The nose wheel of an unmanned aircraft turns on two 6002 bearings, 15 mm bore and 9 mm wide, centred 20.5 mm either side of the middle, between two fork plates whose inner faces are 66 mm apart. The axle between the plates, two a year, takes 2200 N upward and 420 N sideways at a tyre radius of 95 mm. Rings fill the space beside and between the bearings, and an M8 × 20 screw comes through each 4 mm plate and must clamp the plates onto those rings.

The clamp force has to go through the rings, so the axle must never touch both plates. At 65.6 mm it is 0.2 mm short at each end.

It is a plain pin turned from 7075-T6 and anodised, 14.98 mm across, which slides into the bearings by hand. Each end is tapped M8 to a depth of 18 mm. The screw enters about 16 mm, so it tightens on the plate before it reaches the end of the thread.

The side load adds 420 × 95 / 66 = 605 N to the 1100 N at one plate. That acts 12.5 mm from the bearing's middle: 21 N m. With the tapped hole taken out, the section modulus there is 304 mm³, so the stress is about 70 MPa, far below the alloy's yield of some 500 MPa.

The part in build123d (millimetres):

```python
"""Nose axle."""

from collections import namedtuple
from build123d import *

Bore = namedtuple("Bore", "at along d depth kind", defaults=["drill"])
PITCH = {3: 0.5, 4: 0.7, 5: 0.8, 6: 1, 8: 1.25, 10: 1.5, 12: 1.75}
Z = Vector(0, 0, 1)
LOW = (Align.CENTER, Align.CENTER, Align.MIN)
AXLE_D = 15
FORK_HALF = 33


def drill(bores):
    """Sinks the holes into the piece that is being built."""
    for b in bores:
        with Locations(Plane(b.at, z_dir=b.along)):
            if b.kind == "blind":
                Cylinder((b.d - PITCH[b.d]) / 2, b.depth + 3 * PITCH[b.d], align=LOW, mode=Mode.SUBTRACT)
            Cylinder(b.d / 2, b.depth, align=LOW, mode=Mode.SUBTRACT)


SEAT_R = AXLE_D / 2 - 0.01
NOSE_AXLE_HALF = FORK_HALF - 0.2
NOSE_AXLE_PROFILE = [(0, -NOSE_AXLE_HALF), (SEAT_R - 0.6, -NOSE_AXLE_HALF), (SEAT_R, 0.6 - NOSE_AXLE_HALF), (SEAT_R, NOSE_AXLE_HALF - 0.6), (SEAT_R - 0.6, NOSE_AXLE_HALF), (0, NOSE_AXLE_HALF)]
NOSE_AXLE_BORES = [Bore((0, 0, end * NOSE_AXLE_HALF), Z * -end, 8, 18, "blind") for end in (-1, 1)]
profile = NOSE_AXLE_PROFILE
bores = NOSE_AXLE_BORES

with BuildPart() as piece:
    with BuildSketch(Plane.XZ):
        Polygon(*profile, align=None)
    revolve(axis=Axis.Z)
    drill(bores)

result = piece.part
```
